A robot vacuum cleaner has a laser turret whose cap must notice a bump. Design what carries the cap under the top plate, so that a push moves it 2 mm to the rear. Datum: turret axis; y rearward, heights from the plate's underside.

- Cap: four posts at radius 52.5, at −32, 42, 138 and 212°, each taking a 2.2 mm screw; they end at −0.2.
- Inside: a drum of 46 mm radius turns at this height.
- Plate: four 4.6 mm bosses at (±46, −43) and (±60, 25), with 7 mm washers at −3.3.
- Below, in front: an air duct's flat top at −3.3, from x −20.5 to 90.5 and y −70.4 to −51.5.
- Springs: two, at x ±62, height −5.3, hooked to the plate at y −5; each pulls about 0.8 N forward and needs 20 mm between its anchors.
- Switches: levers at x ±66, y 31.1, from −0.9 to −4.9; they trip after 1 mm.

A stalled robot pushes with up to 60 N. 100,000 a year.

The cap needs support all round a turning drum, so the carrier is a flat ring. Its inner radius is 48.5 mm: after 2 mm of travel, 0.5 mm still separates it from the drum. At 2.9 mm thick it has 0.4 mm of play between plate and washers. Once it rests on the washers, a plain underside would have no clearance over the air duct, and a duct that stands a little high would rub on it or lift it. So the underside is relieved by 0.5 mm forward of y −51, which leaves 0.5 mm over the duct and a ring 2.4 mm thick there.

Four slots, 4.8 mm wide, guide it on the bosses and also end its travel, so the switches never act as stops. At 60 N each slot takes 15 N on 4.6 × 2.9 mm, about 1.1 MPa.

The front ears are sized by the strip of plastic ahead of the slot, where the boss stops the carrier. With a radius of 5 mm about the bosses, only 0.7 mm would be left. Across the slot's 4.8 mm, 15 N would bend this strip to about 38 MPa, and 30 N, if only two slots bear, to 76 MPa; PC-ABS yields at about 55 MPa. So the radius is 7 mm. That leaves 2.7 mm, and about 5 MPa at 30 N.

Ears at the rear reach out to the switches. Their edge stands at y 31, just short of the levers, so full travel presses them 1.9 mm. A small bar under each edge deepens it to the levers' full height. The same ears carry 2.4 mm pegs for the springs.

With front ears of this size PC-ABS is tough enough, and everything is drawn in one direction, so the mould needs no slides. The cap's screws pass through 2.4 mm holes.

CAD program (FreeCAD, mm):

```python
"""Cap carrier. The ring under the top plate on which the cap slides back against two switches.

It is built about the turret's axis, but its heights are from the floor: the plate's underside is at PLATE_Z. The constants give places in the robot, where the axis is at TURRET.
"""

import math
import FreeCAD as App
import Part
from FreeCAD import Vector

DRAFT = 0.6
PLAY = 0.2
SMALL_CLEAR = 2.4
SMALL_BOSS = 4.6
SIDES = (1, -1)  # left, right
PLATE_Z = 66.3
SWITCH_NOSE = 5
LEVER_REACH = 4.6
LEVER_PRESS = 1.9
TURRET = (0, 97)
CAP_TRAVEL = 2
POST_R = 52.5
POST_ANGLES = (-32, 42, 138, 212)
CARRIER_Z, CARRIER_R, CARRIER_GUIDES = (PLATE_Z - 3.1, PLATE_Z - PLAY), (48.5, 58), [(s * x, y) for s in SIDES for x, y in ((46, 54), (60, 122))]
CAP_SPRING_X, CAP_SPRING_Y, CAP_SPRING_Z, CAP_SWITCHES = 62, (92, 112), 61, [(-59, 137.7), (59, 137.7)]


def polar(r, angle, centre=(0, 0)):
    return centre[0] + r * math.cos(math.radians(angle)), centre[1] + r * math.sin(math.radians(angle))


def bearing(a, b):
    return math.degrees(math.atan2(b[1] - a[1], b[0] - a[0]))


def box(x0, x1, y0, y1, z0, z1):
    return Part.makeBox(x1 - x0, y1 - y0, z1 - z0, Vector(x0, y0, z0))


def hull(circles, z0, z1):
    """The prism that a band drawn round circles (centre, radius) encloses; they are listed anticlockwise."""
    pairs = list(zip(circles, circles[1:] + circles[:1]))
    normals = [bearing(a, b) - math.degrees(math.acos((ra - rb) / math.dist(a, b))) for (a, ra), (b, rb) in pairs]
    edges = []
    for ((a, ra), (b, rb)), into, out in zip(pairs, normals[-1:] + normals, normals):
        start, middle, end = [Vector(*polar(ra, angle, a), z0) for angle in (into, into + (out - into) % 360 / 2, out)]
        edges.append(Part.Arc(start, middle, end).toShape())
        edges.append(Part.LineSegment(end, Vector(*polar(rb, out, b), z0)).toShape())
    return Part.Face(Part.Wire(edges)).extrude(Vector(0, 0, z1 - z0))


def both(shape):
    """A shape and its image on the robot's other side."""
    return [shape, shape.mirror(Vector(0, 0, 0), Vector(1, 0, 0))]


POSTS = [polar(POST_R, a) for a in POST_ANGLES]
GUIDES = [(x - TURRET[0], y - TURRET[1]) for x, y in CARRIER_GUIDES]
CARRIER_REAR = CAP_SWITCHES[0][1] - SWITCH_NOSE - LEVER_REACH - CAP_TRAVEL + LEVER_PRESS - TURRET[1]

spring_y = CAP_SPRING_Y[1] - TURRET[1]
z0, z1 = CARRIER_Z
base = Vector(0, 0, z0)

ear = box(48, 68.5, spring_y - 4, CARRIER_REAR, z0, z1)
ear = ear.makeFillet(2, [e for e in ear.Edges if e.BoundBox.ZLength > 1])
ears = both(ear) + [hull([((x, y), 7), ((0.75 * x, 0.75 * y), 10)], z0, z1) for x, y in GUIDES[::2]]  # the front ones leave 2.7 mm ahead of their slots, where the bosses stop the carrier
slots = [hull([((x, y - 0.1), SMALL_BOSS / 2 + 0.1), ((x, y - CAP_TRAVEL + 0.1), SMALL_BOSS / 2 + 0.1)], z0 - 1, z1 + 1) for x, y in GUIDES]
holes = [Part.makeCylinder(SMALL_CLEAR / 2, z1 - z0 + 2, Vector(x, y, z0 - 1)) for x, y in POSTS]

part = Part.makeCylinder(CARRIER_R[1], z1 - z0, base).multiFuse(ears).removeSplitter()
part = part.cut(Part.makeCylinder(CARRIER_R[0], z1 - z0 + 2, Vector(0, 0, z0 - 1)))
for tool in slots + holes:
    part = part.cut(tool)
part = part.cut(box(-CARRIER_R[1], CARRIER_R[1], -CARRIER_R[1] - 1, -51, z0 - 1, z0 + 0.5))  # keeps the ring off the air duct

peg_z = CAP_SPRING_Z - 1.4
peg_h = z0 - peg_z
pegs = [Part.makeCone(1.2, 1.2 + peg_h * math.tan(math.radians(DRAFT)), peg_h, Vector(s * CAP_SPRING_X, spring_y, peg_z)) for s in SIDES]
tabs = both(box(61, 68, CARRIER_REAR - 1.8, CARRIER_REAR, z0 - 1.8, z0))

result = part.multiFuse(pegs + tabs).removeSplitter()
Part.show(result)
```
